The operator of a mist collector raises each filter cartridge with a two-armed handle, and this is the bar that the hand pulls. The arms' facing sides are 367 mm apart, and the bar joins them. Its axis lies 43 mm in front of the cartridge, so gloved fingers must fit in between. The pull is up to 150 N, square to the arms. Oil mist reaches the handle. With three handles in each collector, 240 bars are needed a year.

A hand wants something round of about 25 mm. At that diameter 30 mm stay free behind the bar for the fingers. I saw it from S235 tube with a 2 mm wall, 367 mm long, so that it just fills the gap between the arms.

With 150 N at mid-length, the bending moment is 150 x 367 / 4 = 13,800 N mm. The section modulus is 770 mm³, so the stress is 18 N/mm².

The tube is welded to the arms, which close both its ends, and the whole handle is then zinc plated. A 4 mm hole goes through both walls at mid-length, so that plating liquid and air can get out. It points along the arms, where the pull causes no bending stress.

The model, in FreeCAD:

```python
"""Handle grip."""

import FreeCAD as App
import Part
from FreeCAD import Vector

LIGHT = 2
PLATE = 5
ARM_X = 186
GRIP_D = 25
GRIP_VENT = 4

length = 2 * ARM_X - PLATE
base = Vector(0, 0, -length / 2)

grip = Part.makeCylinder(GRIP_D / 2, length, base)
bore = Part.makeCylinder(GRIP_D / 2 - LIGHT, length, base)
vent = Part.makeCylinder(GRIP_VENT / 2, 2 * GRIP_D, Vector(-GRIP_D, 0, 0), Vector(1, 0, 0))

result = grip.cut(bore).cut(vent)
Part.show(result)
```
